Our centrifuge's motor floats on rubber, and this plate joins the two. Heights are from the base's floor, places from the rotor's axis, x to the right.

- Mounts: three, 20 mm across and 15 high, with M5 studs, on radius 51 at 90°, 210° and 330°.
- Motor: 80 mm across, standing on the plate, with four M5 threads on radius 25, at 45° and every 90°.
- Stops: two rubber-sleeved posts, 12 mm across and 20 high, on radius 50 at 30° and 150°. They must catch the plate after 2.5 mm of sway in any direction.
- Imbalance switch: its lever must be pushed in +x when the drive sways. The tip waits at x = 64, y = 1, between heights 6 and 10.3.
- Bowl: its floor lies at height 20, outside radius 62.

The drive weighs 3.5 kg, or 34 N, and turns with 0.6 N m. It is dry in there. Yearly need: 2,000, without press tools.

One plate can carry the motor, limit its sway and report it. I cut it by laser from 3 mm galvanised steel and bend it once, so it needs no press tool.

The middle is a disc of 82 mm under the 80 mm motor. Three ears, 22 mm wide, reach out over the 20 mm mounts. All screw holes are 5.5 mm for M5.

Round each stop the plate has a 17 mm hole. On a 12 mm post that leaves 2.5 mm all round, so the sway ends at the same travel in every direction. A rim 5 mm wide remains around these holes.

The switch is worked by a finger of the same sheet, bent down so that its outer face stands at x = 64. No joint comes between plate and finger to shift the trip point. It is 12 mm wide, so it still covers the lever's tip when the drive sways 2.5 mm sideways. The bend ends at height 12, above the lever, which therefore meets a flat face. The finger stops 2 mm above the floor.

CAD program (FreeCAD, mm):

```python
"""Motor plate. The base's floor lies at z = 18, the rotor's axis at x = y = 0."""

from math import cos, hypot, radians, sin, sqrt

import FreeCAD as App
import Part
from FreeCAD import Vector

CLEAR = {2.5: 2.9, 3: 3.4, 4: 4.5, 5: 5.5}


def polar(r, angle):
    return r * cos(radians(angle)), r * sin(radians(angle))


BASE_Z = 16
SHEET_T = 2
FLOOR_Z = BASE_Z + SHEET_T
MOUNTS = [polar(51, a) for a in (90, 210, 330)]
MOUNT_D = 20
MOUNT_H = 15
SWAY = 2.5
STOPS = [polar(50, a) for a in (30, 150)]
STOP_D = 12
PLATE_Z, MOTOR_PLATE_T, FINGER_X, FINGER_W = FLOOR_Z + MOUNT_H, 3, 64, 12
MOTOR_D = 80
MOTOR_SCREWS = [polar(25, a) for a in range(45, 360, 90)]


def arm(length, width, angle):
    """An arm of the plate, from its centre to a round end about a point at this length."""
    r = width / 2
    a, b = Vector(0, -r, PLATE_Z), Vector(length, -r, PLATE_Z)
    c, d = Vector(length, r, PLATE_Z), Vector(0, r, PLATE_Z)
    outline = Part.Wire([
        Part.LineSegment(a, b).toShape(),
        Part.Arc(b, Vector(length + r, 0, PLATE_Z), c).toShape(),
        Part.LineSegment(c, d).toShape(),
        Part.LineSegment(d, a).toShape(),
    ])
    solid = Part.Face(outline).extrude(Vector(0, 0, MOTOR_PLATE_T))
    return solid.rotated(Vector(0, 0, 0), Vector(0, 0, 1), angle)


def bent(start, end, top, bottom, t, width):
    """A sheet that runs out along x and is bent down at an inner radius of t."""
    def at(x, z):
        return Vector(x, -width / 2, z)

    x, z = end - 2 * t, top - 2 * t  # the centre of the bend
    k = sqrt(0.5)
    outline = Part.Wire([
        Part.LineSegment(at(start, top), at(x, top)).toShape(),
        Part.Arc(at(x, top), at(x + 2 * t * k, z + 2 * t * k), at(end, z)).toShape(),
        Part.LineSegment(at(end, z), at(end, bottom)).toShape(),
        Part.LineSegment(at(end, bottom), at(end - t, bottom)).toShape(),
        Part.LineSegment(at(end - t, bottom), at(end - t, z)).toShape(),
        Part.Arc(at(end - t, z), at(x + t * k, z + t * k), at(x, top - t)).toShape(),
        Part.LineSegment(at(x, top - t), at(start, top - t)).toShape(),
        Part.LineSegment(at(start, top - t), at(start, top)).toShape(),
    ])
    return Part.Face(outline).extrude(Vector(0, width, 0))


def holes(places, d, depth=400):
    """Cutters for holes from the XY plane, along its normal."""
    return [Part.makeCylinder(d / 2, depth, Vector(x, y, 0)) for x, y in places]


plate = Part.makeCylinder(MOTOR_D / 2 + 1, MOTOR_PLATE_T, Vector(0, 0, PLATE_Z))
lobes = [arm(51, MOUNT_D + 2, a) for a in (90, 210, 330)]
lobes += [
    Part.makeCylinder(STOP_D / 2 + SWAY + 5, MOTOR_PLATE_T, Vector(x, y, PLATE_Z))
    for x, y in STOPS
]
plate = plate.multiFuse(lobes).removeSplitter()

# the upright edges where the arms and the stops meet the round plate
corners = []
for e in plate.Edges:
    c = e.CenterOfMass
    if (
        abs(c.z - PLATE_Z - MOTOR_PLATE_T / 2) < 0.1
        and abs(hypot(c.x, c.y) - MOTOR_D / 2 - 1) < 0.1
        and abs(c.y) > 1
    ):
        corners.append(e)
plate = plate.makeFillet(4, corners)

# the finger that trips the imbalance switch
finger = bent(30, FINGER_X, PLATE_Z + MOTOR_PLATE_T, FLOOR_Z + 2, MOTOR_PLATE_T, FINGER_W)
plate = plate.fuse(finger).removeSplitter()

plate = plate.cut(holes(MOUNTS + MOTOR_SCREWS, CLEAR[5]) + holes(STOPS, STOP_D + 2 * SWAY))

result = plate.removeSplitter()
Part.show(result)
```
